Please design the bracket that holds a robot's cable hose beside its turning column. Datum is the column's vertical axis; distances run outward along one radius.

The column offers a flat, level face that ends 182 mm out, with two M8 threads at 126 and 166 mm. A round cap, 108 mm across, stands on the axis. The hose is held by a bought clamp, 30 × 86 mm, centred 270 mm out, with its foot 8 mm above that face. Its two M6 screws are 66 mm apart, on a line turned 40° clockwise from the radius, seen from above, which aims the 44 mm hose past the swinging arm.

The hose tugs at every move; allow 300 N in any direction at the clamp. Spatter and dust fall on it. 150 a year.

The clamp's foot lies just a plate's thickness above the face, so a flat plate does the job and needs no fold. It is laser-cut from 8 mm S235, tapped, tumbled and painted.

The plate runs from 110 to 314 mm out, clear of the cap, and is 80 mm wide. The turned clamp sets both limits: its corners reach 39 mm to the side and 43 mm along the radius, so it stands fully on steel.

The clamp's centre hangs 88 mm beyond the column's face. A 300 N pull downward gives 300 × 88 / (80 × 8² / 6) = 31 MPa. Pulled upward, the plate bends at the outer M8 hole instead, 104 mm from the clamp's centre: 300 × 104 / ((80 − 9) × 8² / 6) = 41 MPa. The hose's middle lies 33 mm above the plate, so a slanting pull can bring 44 MPa, still far below yield. The 8 mm thickness also gives the M6 screws enough thread without nuts underneath. Two 9 mm holes take the M8 screws. They lie on the plate's middle line, so it also bolts on upside down, which aims the hose 80° astray: the assembly drawing must show the outer M6 hole on the right, looking outward from the column. The corners are rounded to 8 mm.

The part in OpenSCAD (millimetres):

```openscad
// Hose shelf.

$fn = 96;

CLEAR_M8 = 9;
TAP_M6 = 6;
HOSE_SADDLE_PITCH = 66;
SHELF_W = 80;
SHELF_T = 8;
SHELF_FROM = -110;
SHELF_TO = -314;
SHELF_R = 8;
SHELF_SCREWS = [-126, -166];
CLAMP_Y = -270;
CLAMP_TURN = -40;  // the clamp is turned to aim the hose past the swinging arm
eps = 0.01;

module box(w, h, r) {
    offset(r = r) offset(delta = -r) square([w, h], center = true);
}

// Plain hole through the shelf.
module hole(d) {
    translate([0, 0, -eps]) cylinder(d = d, h = SHELF_T + 2 * eps);
}

difference() {
    translate([0, (SHELF_FROM + SHELF_TO) / 2, 0])
        linear_extrude(SHELF_T)
            box(SHELF_W, SHELF_FROM - SHELF_TO, SHELF_R);

    for (y = SHELF_SCREWS)
        translate([0, y, 0]) hole(CLEAR_M8);

    translate([0, CLAMP_Y, 0])
        for (k = [0, 1])
            rotate([0, 0, 90 + CLAMP_TURN + 180 * k])
                translate([HOSE_SADDLE_PITCH / 2, 0, 0]) hole(TAP_M6);
}
```
